A ground clamp on the front of a robot swings on two side hinges. At each side, the clamp's end tube must be carried back to its hinge. Datum: the centre of the tube's rear end.

- The tube is 40 mm high and 25 mm wide, and runs forward from the datum.
- The hinge axis lies 75 mm behind the datum and 38 mm below it, parallel to the tube's width.
- On the tube's inner face the piece holds a steel bearing ring, 34 mm in diameter.
- A second copy on the outer face surrounds the hinge screw. The screw's head, 22 mm over its corners, must back out through it.
- Load: 1,100 N along the tube, all on one hinge, when the clamp hits a bank.
- Mud and stones. Twenty a year.

One flat shape serves inside and outside, left and right. Its 34.2 mm hole takes the bearing ring on the inner face, and on the outer face lets the screw's head pass.

Around the hole the outline has a radius of 27 mm, which leaves a rim of 9.9 mm. From there straight edges run to the tube and overlap it by 47 mm. At its front end the plate is 34 mm high on a 40 mm tube. A 3 mm ledge stays above it for the weld, while the lower edge slants down past the tube.

The hinge lies 38 mm below the tube's middle, so 1,100 N bends the plate with 42 N m. At 4 mm thick and at least 34 mm high, S235 carries about 54 MPa, plus 8 MPa of direct load. The plates are laser-cut and need no bending or machining.

The part in CadQuery (millimetres):

```python
"""Swing plate. x points forward along the tube and y up; the datum, the centre of the tube's rear end, lies at x = -125, y = 0."""

import math
import cadquery as cq

PLATE = 4
NOSE = (-485, 242)
RING = (34, 13)
CLAMP_AT, CLAMP_SLOPE = (-682, 192), 25
END_TUBE = (-125, 68)
SWING_LAP, SWING_R = -78, 27


def sin(angle):
    return math.sin(math.radians(angle))


def cos(angle):
    return math.cos(math.radians(angle))


def tangent(circle, corner, side):
    """The direction from the centre of a circle (x, y, r) to where the line from a corner touches it; side is 1 or -1."""
    way = math.atan2(corner[1] - circle[1], corner[0] - circle[0])
    return math.degrees(way + side * math.acos(circle[2] / math.dist(circle[:2], corner)))


def on_circle(circle, angle):
    return circle[0] + circle[2] * cos(angle), circle[1] + circle[2] * sin(angle)


# The nose in the clamp's sloped frame
dy, dz = NOSE[0] - CLAMP_AT[0], NOSE[1] - CLAMP_AT[1]
CLAMP_PIVOT = (
    -dy * cos(CLAMP_SLOPE) - dz * sin(CLAMP_SLOPE),
    -dy * sin(CLAMP_SLOPE) + dz * cos(CLAMP_SLOPE),
)

boss = (*CLAMP_PIVOT, SWING_R)
low, high, rear = (SWING_LAP, -17), (SWING_LAP, 17), (END_TUBE[0], 17)
come, go = tangent(boss, rear, 1), tangent(boss, low, -1)

result = (
    cq.Workplane("XY")
    .moveTo(*on_circle(boss, come))
    .threePointArc(on_circle(boss, come + (go - come) % 360 / 2), on_circle(boss, go))
    .lineTo(*low)
    .lineTo(*high)
    .lineTo(*rear)
    .close()
    .moveTo(*CLAMP_PIVOT)
    .circle((RING[0] + 0.2) / 2)
    .extrude(PLATE / 2, both=True)
)
```
